- Anchors one foot of a survey boat's frame from inside a sealed hull. The hull's top is 4 mm plastic, and nobody can reach the inside once it is closed.
- Datum: the middle of the seat on the top's inner face. Two M8 hand-knob studs come down through it at y = ±30.
- The studs are 25 long and first pass a 10 mm foot and the 4 mm top.
- Pull on one stud: about 2 kN from a knob done up hard by hand. The boat's own loads are far smaller, about 130 N when it rests on one bow and the opposite stern.
- The knobs are undone after every job, in fresh or salt water. No water may enter the hull past the studs, even with the knobs out.
- Methacrylate adhesive bonds the whole seat to the top's inner face, before the hull is closed. It holds the block when the knobs are out.
- 120 a year.

The studs arrive with 25 - 10 - 4 = 11 mm left, so I tap 13 deep and they never bottom. The threads must be blind to keep water out, and the adhesive must run unbroken round both holes, or water would creep in along the seat. With tapping run-out and drill point each hole goes about 17.5 deep, so a bar 20 thick leaves some 2.5 mm closed below.

The knobs pull the block up against the plastic, so its face has to spread the load. At 25 x 90, half the block, less its threaded hole, bears with 2,000/1,075 = 1.9 MPa, which is gentle on ASA.

I choose 316 because the threads are used wet and often, and aluminium would corrode round a stainless stud. Stainless can gall on stainless, and a seized stud could not be freed from inside, so the studs are kept coated with anti-seize grease. The block is flat bar, sawn to length, drilled and tapped, with no other machining.

CAD program (FreeCAD, mm):

```python
"""Foot backing."""

import FreeCAD as App
import Part
from FreeCAD import Vector

BACKING_T, BACKING_W, BACKING_L, BACKING_THREAD = 20, 25, 90, 13  # tapped blind, so that no knob lets water in
KNOB_PITCH = 60
PITCH = {3: 0.5, 4: 0.7, 5: 0.8, 6: 1, 8: 1.25}
SIDES = (-1, 1)


def tap_drill(d, depth):
    """The drill for a blind thread of that depth, and how deep its point goes."""
    core = round(d - PITCH[d], 1)
    return core, depth + 2 * PITCH[d] + 0.3 * core


def blind_thread(d, depth):
    core, point = tap_drill(d, depth)
    thread = Part.makeCylinder(d / 2, depth, Vector(0, 0, -depth))
    drill = Part.makeCylinder(core / 2, point - 0.3 * core - depth, Vector(0, 0, 0.3 * core - point))
    tip = Part.makeCone(0, core / 2, 0.3 * core, Vector(0, 0, -point))
    return thread.multiFuse([drill, tip]).removeSplitter()


FOOT_THREADS = [Vector(0, side * KNOB_PITCH / 2, 0) for side in SIDES]

backing = Part.makeBox(BACKING_W, BACKING_L, BACKING_T, Vector(-BACKING_W / 2, -BACKING_L / 2, -BACKING_T))
for place in FOOT_THREADS:
    backing = backing.cut(blind_thread(8, BACKING_THREAD).translated(place))

result = backing
Part.show(result)
```
